A robot's motor cables run in a soft sleeve, 56 mm across, from deck to elbow. Between the moving joints the sleeve must be gripped, so that each joint uses only its own slack. Motor leads wrapped to the same size are gripped in the same way.

- Holds the 56 mm bundle down on a flat steel plate.
- Squeezes it by about 2 mm, so that it can't creep, without crushing the cables.
- The plates are 5 or 6 mm thick and can be tapped; the narrowest is 60 mm wide, and the saddle may lie along it.
- No sharp edge may rub the sleeve at the bends.
- A fitter must be able to open it without pulling out the cables.
- Four in each robot, 4,000 a year.

It needs to be a hoop with two feet that lifts straight off. A strip of 2 mm DC01, cut by laser and bent four times, does that; the soft sheet takes bends with a 2 mm inside radius. It is painted.

Inside it is 54 mm wide and 54 high over the plate, so the 56 mm sleeve is squeezed by 2 mm both ways. The strip is 20 mm wide to spread that grip. Left square by the laser, its two long edges would press 1 mm a side into the sleeve, and rub it where it leaves the saddle. So they are rounded to 0.5 mm on the sleeve's side, from end to end, before the strip is bent and painted.

The feet reach 50 mm either side of the middle. Each has one 5.5 mm hole at 41 mm, so the M5 head stands clear of the leg's bend. Two screws are enough, since the plate carries the other side of the bundle. With the screws out, the saddle comes away and the cables stay where they are.

The model, in build123d:

```python
"""Harness saddle."""

import math
from typing import NamedTuple
from build123d import *

X = Vector(1, 0, 0)
Z = Vector(0, 0, 1)
HERE = Location()
PITCH = {3: 0.5, 4: 0.7, 5: 0.8, 6: 1, 8: 1.25, 10: 1.5, 12: 1.75, 16: 2, 20: 2.5, 24: 3}
CLEARANCE = {3: 3.4, 4: 4.5, 5: 5.5, 6: 6.6, 8: 9, 10: 11, 12: 13.5, 16: 17.5, 20: 22}
COUNTERBORE = {3: 6.5, 4: 8, 5: 10, 6: 11, 8: 15, 10: 18, 12: 20, 16: 26, 20: 40}
STOCK = 3


class Holes(NamedTuple):
    """Holes into the face that `at` stands on. Kinds: through, blind, flat (counterbore), ream, ream blind, tap (blind), tap through."""
    at: Location
    spots: list
    d: float
    depth: float
    kind: str = "through"
    fine: float = 0

    @property
    def pitch(self):
        return self.fine or PITCH[self.d]

    @property
    def places(self):
        return [self.at * Pos(*spot) for spot in self.spots]


class Bolts(NamedTuple):
    """A set of ISO 4762 screws: `at` is the outer face, the thread starts `grip` under it, the heads are sunk by `sink`."""
    at: Location
    spots: list
    d: int
    length: int
    grip: float
    sink: float = 0

    def clear(self, start=0, depth=None):
        holes = [Holes(self.at * Pos(0, 0, -start), self.spots, CLEARANCE[self.d], depth or self.grip - start)]
        return holes + [Holes(self.at, self.spots, COUNTERBORE[self.d], self.sink, "flat")] * bool(self.sink and not start)

    def tapped(self, through=0):
        at = self.at * Pos(0, 0, -self.grip)
        return [Holes(at, self.spots, self.d, through, "tap through") if through else Holes(at, self.spots, self.d, math.ceil(self.length + self.sink - self.grip + 1.5 * PITCH[self.d]), "tap")]

    def on(self, place):
        return self._replace(at=place * self.at)

    @property
    def places(self):
        return [self.at * Pos(*spot, -self.sink) for spot in self.spots]


def within(place, holes):
    """Holes of a link, seen from a piece that stands at `place` on it."""
    return [h._replace(at=place.inverse() * h.at) for h in holes]


class Bent(NamedTuple):
    """A strip bent along the middle line `path` (x, z), `width` wide along y; inside radii are one thickness."""
    path: list
    width: float
    thick: float


def hat(half, leg, high, width, thick):
    """A strap with two feet: to its ends, to the middle of its legs, to the middle of its top."""
    side = [(half, thick / 2), (leg, thick / 2), (leg, high)]
    return Bent([*((-u, v) for u, v in side), *side[::-1]], width, thick)


HARNESS_D = 56
EDGE_ROUND = 0.5  # on the strip's long edges, on the sleeve's side
HARNESS_SADDLE, HARNESS_BOLTS = hat(50, HARNESS_D / 2, HARNESS_D - 1, 20, 2), Bolts(Pos(0, 0, 2), [(-41, 0), (41, 0)], 5, 8, 2)


def corner_path(corners, closed=True):
    """Lines and arcs (start, end, middle or None) through corners (x, y, r): r > 0 rounds the corner, r < 0 chamfers it."""
    points, turns = [Vector(*c[:2]) for c in corners], []
    for k, (c, p) in enumerate(zip(corners, points)):
        r = c[2] if len(c) > 2 and (closed or 0 < k < len(corners) - 1) else 0
        a, b = ((points[j % len(points)] - p).normalized() if r else X for j in (k - 1, k + 1))
        half = math.radians(a.get_angle(b)) / 2
        leg = r / math.tan(half) if r > 0 else -r
        turns.append((p + a * leg, p + b * leg, p + (a + b).normalized() * (r / math.sin(half) - r) if r > 0 else None))
    steps = [step for turn, after in zip(turns, turns[1:] + turns[:1]) for step in (turn, (turn[1], after[0], None))]
    return [s for s in (steps if closed else steps[:-1]) if (s[1] - s[0]).length > 1e-6]


def outline(corners):
    area = sum(a[0] * b[1] - a[1] * b[0] for a, b in zip(corners, corners[1:] + corners[:1]))
    return Face(Wire([Edge.make_line(a, b) if mid is None else Edge.make_three_point_arc(a, mid, b) for a, b, mid in corner_path(corners if area > 0 else corners[::-1])]))


def hole_profile(h):
    if h.kind == "tap":
        core, drilled = (h.d - h.pitch) / 2, h.depth + 3 * h.pitch
        return [(0, 0), (h.d / 2, 0), (h.d / 2, -h.depth), (core, -h.depth), (core, -drilled), (0, -drilled - 0.6 * core)]
    return [(0, STOCK * (h.kind == "flat")), (h.d / 2, STOCK * (h.kind == "flat")), (h.d / 2, -h.depth), (0, -h.depth - 0.3 * h.d * h.kind.endswith("blind"))]


def drill(holes):
    for h in holes:
        cutter = Solid.revolve(Plane.XZ * outline(hole_profile(h)), 360, Axis.Z)
        add([place * cutter for place in h.places], mode=Mode.SUBTRACT, clean=False)


strip = HARNESS_SADDLE
holes = HARNESS_BOLTS.clear()
at = HERE

points = [Vector(*p) for p in strip.path]
normals = [Z.cross(b - a).normalized() for a, b in zip(points, points[1:])]
sides = {1: [], -1: []}
for p, before, after in zip(points, normals[:1] + normals, normals + normals[-1:]):
    for side, corners in sides.items():
        corner, turn = p + (before + after) * (side * strip.thick / 2 / (1 + before.dot(after))), before.cross(after).Z * side
        corners.append((corner.X, corner.Y, 0 if abs(turn) < 1e-6 else strip.thick * (1 if turn > 0 else 2)))
with BuildPart() as piece:
    with BuildSketch(Plane.XZ):
        add(outline(sides[1] + sides[-1][::-1]))
    extrude(amount=strip.width / 2, both=True)
    fillet(piece.edges().filter_by(Axis.X).group_by(Axis.Z)[-2], EDGE_ROUND)  # from under the top it runs on round the bends, to the feet's ends
    drill(within(at, holes))

result = piece.part
```
